Under the rollers of a conveyor lane something must catch water and oil from washed boxes, above the electrics. With x from the lane's middle, y from the deck's centreline and z from the tops of the cross beams, it rests on beams at x ±200 and ±440 and is screwed with M4 at (±440, 60), (±440, 380) and (±200, 380). A plate's face at y 9.4 bounds it inside, a chain guard stands on it out to y 423, and the deck ends at x ±525. The rollers' undersides are at z 17.5, the nearest axes at x ±43. A 52 mm gearmotor lies along y at x 0, its top at z 15.4. Stop blades 29 × 125 mm rise through at (±343, 218), and a driver for M10 screws must pass at (±166, 264). 240 a year.

It carries only drips and a light guard, so 0.91 mm DC01, powder coated, is enough. The piece is laser-cut, about 1,057 × 412 mm before bending and 1,042 × 412 mm after, and lies flat on the beams except in the middle.

There the gearmotor stands 15.4 mm above the beams. Four bends raise a hump 18.5 mm high with 45° sides, which clears the motor by about 3 mm. The motor lies midway between two rollers, so the hump rises into the gap between them and stays 13 mm from their surfaces. It runs the whole width, because a press brake bends straight across.

The blades get openings of 37 × 133 mm, 4 mm clear all round. They lie well out from the middle, but each is right above its blade's 24 V actuator, and a bare edge lets water that gathers on the level sheet run through onto the actuator. So a strip of nitrile rubber, which stands the oil, 8 mm wide and 6 mm high, is glued on all round each opening after coating, flush with its edge and with its butted ends glued together; the strip's top, at z 6.9, stays 10.6 mm below the rollers. Drops that run down the blades themselves still get through, so the actuators must bear those. Two 23 mm holes let the driver and the M10 heads through, and can be plugged afterwards.

The inner edge stops at y 11, which leaves a 1.6 mm slot along the plate: room for an uneven weldment, and narrow enough to seal with a strip.

The model, in build123d:

```python
"""Tray."""

import math
from build123d import *

T09 = 0.91
T12 = 1.21
TUBE = 38.1
CLEAR = {3: 3.4, 4: 4.5, 5: 5.5, 6: 6.6, 8: 9, 10: 11}
SIDES = (1, -1)
UP = (0, 0, 1)
POST_X = 200
DECK_FOOT = (30, 46)
DECK_BOLT_Y = 264
DECK_BOLT_X = POST_X - (TUBE + DECK_FOOT[0]) / 2
DECK_X = 525
LANE_Y = 420
OUTER_X = 440
DRIVER_HOLE = 23
TRAY_BOLT_Y = (60, 380)
LINK = 9.525
ROLLER_PITCH = 9 * LINK
GUARD_Y = LANE_Y + 2
HUMP_X, HUMP_H, TRAY_Y = 30, 18.5, (11, GUARD_Y + T12)
BLADE_X = 4 * ROLLER_PITCH
BLADE_Y = 218
BLADE_W = 125
BLADE_T = 29


def facing(point, way, across=None):
    return Plane(origin=point, x_dir=across, z_dir=way).location


def drill(d, spots, way=UP, reach=10):
    """Through holes, open so far to each side of the spots."""
    with Locations(*[facing(p, way) for p in spots]):
        Cylinder(d / 2, 2 * reach, mode=Mode.SUBTRACT)


def outline(points, radii=0):
    """A polygon with rounded corners: one radius for all, or one for each."""
    radii = radii if isinstance(radii, (list, tuple)) else [radii] * len(points)
    area = sum(a[0] * b[1] - b[0] * a[1] for a, b in zip(points, [*points[1:], points[0]]))
    with BuildSketch() as s:
        Polygon(*(points if area > 0 else points[::-1]), align=None)
        for p, r in zip(points, radii):
            if r:
                fillet(min(s.vertices(), key=lambda v: math.dist((v.X, v.Y), p)), r)
    return s.sketch


def both_ways(half):
    """A half outline and its mirror image about x = 0."""
    return [*half, *[(-x, y) for x, y in half[::-1]]]


def turns_of(points):
    """The heading toward each point of a line, and the turn there."""
    ways = [math.atan2(b[1] - a[1], b[0] - a[0]) for a, b in zip(points, points[1:])]
    return [ways[0], *ways], [0, *[math.remainder(b - a, math.tau) for a, b in zip(ways, ways[1:])], 0]


def left_of(points, t):
    return [(x - t * math.sin(w + a / 2) / math.cos(a / 2), y + t * math.cos(w + a / 2) / math.cos(a / 2)) for (x, y), w, a in zip(points, *turns_of(points))]


def folded(points, t, r):
    """Section of a bent sheet with inside radius r. One face runs through the points; the sheet lies to its left."""
    turns = turns_of(points)[1]
    near, far = [r + t * (a > 0) if a else 0 for a in turns], [r + t * (a < 0) if a else 0 for a in turns]
    return outline([*points, *left_of(points, t)[::-1]], near + far[::-1])


TRAY_BOLTS = [(s * x, y) for s in SIDES for x, y in ((OUTER_X, TRAY_BOLT_Y[0]), (OUTER_X, TRAY_BOLT_Y[1]), (POST_X, TRAY_BOLT_Y[1]))]


def tray_line(half):
    return both_ways([(-half, 0), (-HUMP_X, 0), (HUMP_H - HUMP_X, HUMP_H)])


with BuildPart() as p:
    extrude(Plane.XZ.offset(-TRAY_Y[1]) * folded(tray_line(DECK_X - 4), T09, 1), TRAY_Y[1] - TRAY_Y[0])
    with BuildSketch():
        with Locations(*[(s * BLADE_X, BLADE_Y) for s in SIDES]):
            RectangleRounded(BLADE_T + 8, BLADE_W + 8, 3)  # after coating, a nitrile strip 8 x 6 is glued on round each
    extrude(amount=T09, mode=Mode.SUBTRACT)
    drill(CLEAR[4], TRAY_BOLTS)
    drill(DRIVER_HOLE, [(s * DECK_BOLT_X, DECK_BOLT_Y) for s in SIDES])

result = p.part
```
